As a saw's head comes down, this link swings the blade guard open; as the head rises, it closes it.

- It joins two parallel posts, 174.8 mm apart: the upper on the guard, the lower on the fixed side. Each has a step 11 mm across and 2.3 mm long for the link.
- Beside the lower step is a neck, 8 mm across. For a blade change the link is pressed 2.5 mm onto the neck and must then slip off sideways, without tools.
- With the head down, a boss 63 mm across stands in the link's plane. Its centre is 37 mm along from the upper post and 22 mm above the line between the posts.
- The work's top is then 43 mm below that centre.
- Load: 100 N, if a chip jams the guard.
- Oil and chips. 400 a year.

The boss sits on the direct line between the posts, so the link has to go round it, underneath. I laser-cut it from 2 mm mild steel, which fits the 2.3 mm steps with a little play, and zinc-plate it.

The crank is an arc of 33 mm inside radius round the boss's centre, about 1.5 mm clear of the boss. It thins to 8 mm at its lowest, 41 mm below the centre, which leaves only 2 mm over the work. This is the crank's weakest section: 100 N acts about 15 mm off the line, and 1,500 N·mm / 21 mm³ gives 70 MPa, plus 6 MPa of direct pull. The straight parts are 13 mm wide.

Both ends have 11.2 mm holes for the steps. The lower hole is open at the end through an 8.5 mm slot. On the 11 mm step the link can't escape; pressed onto the 8 mm neck, it slips off.

CAD program (OpenSCAD, mm):

```openscad
// Guard link. With the head down, its crank passes round the spindle's boss and over stock 100 high.

$fn = 96;

function polar(r, angle, centre = [0, 0]) = centre + r * [cos(angle), sin(angle)];

SPINDLE = [-106, 224];
GUARD_PIN = polar(43, 238);
LINK_PIN = [-108, 14];
LINK_T = 2;
POST_NECK = 8;
POST_STEP = 11;
GUARD_AT = SPINDLE + GUARD_PIN;

LINK_L = norm(GUARD_AT - LINK_PIN);
LINK_CRANK = [37.1, 21.7];
CRANK_R = [33, 45.5];
CRANK_RELIEF = 4.5;

elbow = polar(CRANK_R[0] + 6.5, 15, LINK_CRANK);
knee = [LINK_L - 45, 25];
end = [LINK_L, 0];

module disc(d, centre = [0, 0]) {
    translate(centre) circle(d = d);
}

module slot(a, b, width) {
    hull() {
        disc(width, a);
        disc(width, b);
    }
}

module sector(r0, r1, start, end) {
    steps = ceil($fn * (end - start) / 360);
    angles = [for (i = [0 : steps]) start + (end - start) * i / steps];
    polygon([
        for (a = angles) polar(r1, a),
        for (i = [steps : -1 : 0]) polar(r0, angles[i])
    ]);
}

module crank() {
    $fn = 240;
    intersection() {
        sector(CRANK_R[0], CRANK_R[1], 210, 375);
        disc(2 * CRANK_R[1], [0, CRANK_RELIEF]);
    }
}

linear_extrude(LINK_T)
difference() {
    union() {
        translate(LINK_CRANK) crank();
        slot(elbow, knee, 13);
        slot(knee, end, 13);
        disc(20);
        slot(end, [LINK_L + 4, 0], 19);
    }
    disc(POST_STEP + 0.2);
    disc(POST_STEP + 0.2, end);
    slot(end, [LINK_L + 20, 0], POST_NECK + 0.5);
}
```
